We need the toothed wheel that drives a rubber track, 800 a year.

The track has a pitch of 52.5 mm, and 22 pitches go round the wheel. Its inner face runs at 180 mm radius and its body is 25 mm thick. Between each two steel cores is a window 32 mm long and 30 mm wide, and the teeth drive through these.

The drive hub has a 179.9 mm spigot and a flange with six M12 threads on a 220 mm circle. The wheel sits on the spigot against the flange.

Torque is 4,000 Nm in both directions. Assume that a single tooth may take the whole pull. Sand and grit get in all the time.

Grit and single-tooth loading ask for a tough, hard steel, so this is a 42CrMo4 forging, hardened to 42 HRC, then bored and drilled with carbide tools.

The 22 pitches give a pitch radius of 184 mm and a pull of 21.8 kN. The wheel is 24 mm thick, which leaves 3 mm each side in the window. Teeth rise from 180.5 to 202 mm radius, so the tips stay inside the track's body. They narrow from about 28 mm at the root to 11 mm at the tip, to enter and leave the windows freely.

With the full pull at one tip, the root sees about 165 MPa: 21.8 kN × 21.5 mm on a section some 26.6 mm by 24 mm. Root corners are rounded at 4 mm.

The teeth and rim taper by 5° both ways from the middle plane, so that the forging leaves its dies. The centre is forged undersize and bored to 180 mm, to run true on the spigot. It is bored after hardening, because the quench can move a bore of this size by more than its 0.1 mm of play on the spigot. Each bolt carries about 6 kN.

The model, in CadQuery:

```python
"""Sprocket. The teeth enter between the steel cores of the track."""

from math import cos, radians, sin
import cadquery as cq

TEETH = 22
WHEEL_R = 180
SPROCKET_T = 24
SPROCKET_PCD = 220
HUB_D = 180


def polar(r, angle):
    return r * cos(radians(angle)), r * sin(radians(angle))


h, root, tip = SPROCKET_T / 2, WHEEL_R + 0.5, WHEEL_R + 22
flank = [(root, -4.4), (tip, -1.6), (tip, 1.6), (root, 4.4)]
corners = [polar(r, 360 * k / TEETH + a) for k in range(TEETH) for r, a in flank]

profile = (
    cq.Sketch()
    .polygon([*corners, corners[0]])
    .vertices()
    .filter(lambda v: v.Center().Length < root + 1)
    .fillet(4)
    .reset()
    .vertices()
    .filter(lambda v: v.Center().Length > tip - 0.1)
    .fillet(3)
    .reset()
)

sprocket = (
    cq.Workplane("XY")
    .placeSketch(profile)
    .extrude(h, taper=5)
    .mirror("XY", union=True)
)

result = (
    sprocket
    .faces(">Z")
    .workplane(origin=(0, 0, 0))
    .hole(HUB_D)
    .polarArray(SPROCKET_PCD / 2, 0, 360, 6)
    .hole(13.5)
)
```
